Two electrical units stand on the floor of a control cabinet, and the air that cools four controllers above, about 400 W in all, comes in through it. The floor fills a 650 mm wide and 550 mm deep space between welded frame tubes of 2.5 mm wall, whose other threads are M5 and M6 rivet nuts. A power supply, 220 × 125 mm and 1.6 kg, has M5 feet 236 mm apart; a safety relay, 90 × 110 mm and 0.6 kg, has them 106 mm apart; an M6 earth stud is welded on near the back, openings must stop a 12 mm finger, and 20 floors are needed a year.

This floor needs threads more than strength, as the units weigh 2.2 kg together. At 2.5 mm it is as thick as the frame's tube wall, so the same M5 rivet nuts fit both, in 7 mm holes. It is DC01, laser cut flat to 650 × 550 mm, welded to the tubes round it and powder coated with the frame.

The units stand side by side, 330 mm behind the floor's front edge. The supply is 120 mm left of the middle and the relay 160 mm right of it, which leaves 125 mm between their bodies for wiring.

That keeps the front free for air. Twenty-five slots of 90 × 8 mm, in five rows, open 0.018 m² below the controllers, and no unit covers them. Their 8 mm width stops a finger.

The model, in build123d:

```python
"""Cabinet floor. Its top lies at z = 0; x starts from its middle, and y from the cabinet's front, 50 ahead of the floor's front edge."""

from functools import cache
from build123d import *

Z = Vector(0, 0, 1)
SIDES = (-1, 1)
BAR = 50
BAR_WALL = 2.5
STOUT = 2.5
RIVET_NUT = {5: 7, 6: 9}
VENT_L, VENT_W, VENT_PITCH = 90, 8, (110, 24)
RACK_W = 750
RACK_D = 650
RACK_SPAN = RACK_W - 2 * BAR
SUPPLY, SUPPLY_AT, RELAY, RELAY_AT = (220, 125, 60), (-120, 380), (90, 110, 100), (160, 380)


def at(point, z=Z, x=None):
    return Location(Plane(tuple(point), x_dir=x, z_dir=z))


def around(size, middle=0):
    return middle - size / 2, middle + size / 2


def block(xs, ys, zs, mode=Mode.ADD):
    with Locations([tuple(sum(r) / 2 for r in (xs, ys, zs))]):
        Box(*(abs(b - a) for a, b in (xs, ys, zs)), mode=mode)


def pins(points, way, d, length, mode=Mode.ADD):
    with Locations([at(p, way) for p in points]):
        Cylinder(d / 2, length, align=(Align.CENTER, Align.CENTER, Align.MIN), mode=mode)


def holes(points, way, d, depth):
    pins(points, way, d, depth, Mode.SUBTRACT)


def oblongs(points, w, h, r=0, plane=Plane.XY):
    """Rectangles with corners of radius r; where r is half the smaller size, slots."""
    with BuildSketch(plane) as sketch:
        with Locations(list(points)):
            if not r:
                Rectangle(w, h)
            elif 2 * r < min(w, h):
                RectangleRounded(w, h, r)
            else:
                SlotOverall(max(w, h), min(w, h), rotation=90 * (h > w))
    return sketch.sketch


def cut(sketch, depth):
    extrude(sketch, depth, both=True, mode=Mode.SUBTRACT)


def grid(middle, pitch, count):
    return [(middle[0] + pitch[0] * (i - (count[0] - 1) / 2), middle[1] + pitch[1] * (j - (count[1] - 1) / 2)) for i in range(count[0]) for j in range(count[1])]


def rivet_holes(points, way, thread, depth=BAR_WALL):
    holes(points, way, RIVET_NUT[thread], depth)


def foot_screws(size, middle=(0, 0)):
    return [(middle[0] + s * (size[0] / 2 + 8), middle[1]) for s in SIDES]


@cache
def make_cabinet_floor():
    with BuildPart() as p:
        block(around(RACK_SPAN), (BAR, RACK_D - BAR), (-STOUT, 0))
        rivet_holes(foot_screws(SUPPLY, SUPPLY_AT) + foot_screws(RELAY, RELAY_AT), -Z, 5, STOUT)
        cut(oblongs(grid((0, 160), VENT_PITCH, (5, 5)), VENT_L, VENT_W, VENT_W / 2), STOUT)
    return p.part


result = make_cabinet_floor()
```
